Design the fixed core of a robot joint: it holds the output bearing and the reducer's ring, and passes their loads to the housing.

Datum: the housing's output face, z = 0, positive inwards.

- Housing: bore 65 mm to a ledge at z = 6; beyond it, bore 53.4 mm. Through the ledge pass eight M3 screws on a 59 mm circle and a 3 mm dowel at 22.5°.
- Crossed roller bearing: 41 mm outside, 8 mm wide, from z = 3. Its width may be 0.1 mm under size, yet it must be clamped.
- Clamp plate: 53.96 mm across, z = 0 to 3, with eight M2.5 screws on a 46.5 mm circle, the first at 22.5°.
- Stop pin: 3 mm, 23.25 mm from the axis at 0°, standing out to z = −3.
- Reducer ring: 49.98 mm outside, from z = 32, with six M3 screws on a 44 mm circle. Its 35.3 mm cup turns between ring and bearing.
- Loads: 58 N m tilt, 30 N m torque.
- 150 a year.

Bearing and reducer must share one axis, so I make one turned 6061 piece, worked from both ends and then drilled.

A 64.96 mm flange, 6 mm thick, fills the housing's bore and is pulled against the ledge. The tilt passes from the bearing straight into this flange. The 53 mm body behind it slips through the ledge.

The bearing's seat is cut 0.05 mm shallower than the ring. It is faced last, to the measured bearing, so that the clamp plate always presses the ring and not just the frame.

A 38 mm bore gives the cup room. At z = 32 a 50 mm recess, 3 mm deep, centres the reducer ring, which stands out for the next piece to clamp.

Between z = 13 and 22 little but torque passes, so the outside drops to 42 mm. With the 2 mm wall left there, 30 N m gives about 6 MPa. The waist ends short of the threads from either end.

CAD program (CadQuery, mm):

```python
"""Drive frame."""

import cadquery as cq

SLIP = 0.02  # taken off a pilot
PIN_PRESS = 0.02
NIP = 0.05  # a seat is this much shallower than its bearing as measured, so that the clamp presses the ring
CLAMP_D = 54
CLAMP_PCD = 46.5
CROSS_D = 41
CROSS_WIDTH = 8
CROSS_Z = 3
CROSS_TOP = CROSS_Z + CROSS_WIDTH
PIN_D = 3
MODULE_D, FLANGE_D, FLANGE_THICK, FRAME_PCD, FRAME_DOWEL_ANGLE = 53, 65, 6, 59, 22.5
WAIST_D, WAIST_FROM, WAIST_TO = 42, 13, 22
HUB_RING_THICK = 2.5
CUP_Z = CROSS_TOP + HUB_RING_THICK  # strain wave set, size 14
CUP_ROOM = 38
SPLINE_D = 50
SPLINE_PCD = 44
SPLINE_Z = CUP_Z + 18.5
PITCH = {1.6: 0.35, 2: 0.4, 2.5: 0.45, 3: 0.5, 4: 0.7, 5: 0.8}
TAP_DRILL = {1.6: 1.25, 2: 1.6, 2.5: 2.05, 3: 2.5, 4: 3.3}


def bolt_circle(pcd, count, z, start=0):
    return cq.Workplane("XY", origin=(0, 0, z)).polarArray(pcd / 2, start, 360, count)


def chamfered(section):
    """The corners of a section given as (diameter, z) or (diameter, z, chamfer), as (radius, z)."""
    corners, out = [cq.Vector(p[0] / 2, p[1]) for p in section], []
    for k, corner in enumerate(corners):
        if len(section[k]) < 3:
            out.append(corner)
        else:
            out += [corner + (other - corner).normalized() * section[k][2] for other in (corners[k - 1], corners[(k + 1) % len(corners)])]
    return [(p.x, p.y) for p in out]


def holes(places, d, depth, under=False):
    return places.circle(d / 2).extrude(depth if under else -depth)


def tapped(places, size, depth, under=False):
    """Blind threads, drilled three pitches deeper."""
    drilled = holes(places, TAP_DRILL[size], depth + 3 * PITCH[size], under)
    return holes(places, size, depth, under).union(drilled)


DRIVE_FRAME = [(CLAMP_D, 0, 0.2), (FLANGE_D - 2 * SLIP, 0, 0.3), (FLANGE_D - 2 * SLIP, FLANGE_THICK, 0.3), (MODULE_D, FLANGE_THICK), (MODULE_D, WAIST_FROM), (WAIST_D, WAIST_FROM), (WAIST_D, WAIST_TO),
               (MODULE_D, WAIST_TO), (MODULE_D, SPLINE_Z + 3, 0.5), (SPLINE_D, SPLINE_Z + 3, 0.4), (SPLINE_D, SPLINE_Z),
               (CUP_ROOM, SPLINE_Z, 0.3), (CUP_ROOM, CROSS_TOP), (CROSS_D, CROSS_TOP), (CROSS_D, CROSS_Z + NIP, 0.4), (CLAMP_D, CROSS_Z + NIP)]
FRAME_DOWEL_SEAT = holes(bolt_circle(FRAME_PCD, 1, 0, start=FRAME_DOWEL_ANGLE), PIN_D - PIN_PRESS, FLANGE_THICK, under=True)
FRAME_THREADS = holes(bolt_circle(FRAME_PCD, 8, 0), 3, FLANGE_THICK, under=True)
SPLINE_THREADS = tapped(bolt_circle(SPLINE_PCD, 6, SPLINE_Z), 3, 6.5)
CLAMP_THREADS = tapped(bolt_circle(CLAMP_PCD, 8, CROSS_Z + NIP, start=22.5), 2.5, 6.5, under=True)
STOP_PIN_SEAT = holes(bolt_circle(CLAMP_PCD, 1, CROSS_Z + NIP), PIN_D - PIN_PRESS, 7, under=True)

result = (
    cq.Workplane("XZ")
    .polyline(chamfered(DRIVE_FRAME))
    .close()
    .revolve(360, (0, 0, 0), (0, 1, 0))
    .cut(FRAME_THREADS)
    .cut(SPLINE_THREADS)
    .cut(CLAMP_THREADS)
    .cut(STOP_PIN_SEAT)
    .cut(FRAME_DOWEL_SEAT)
)
```
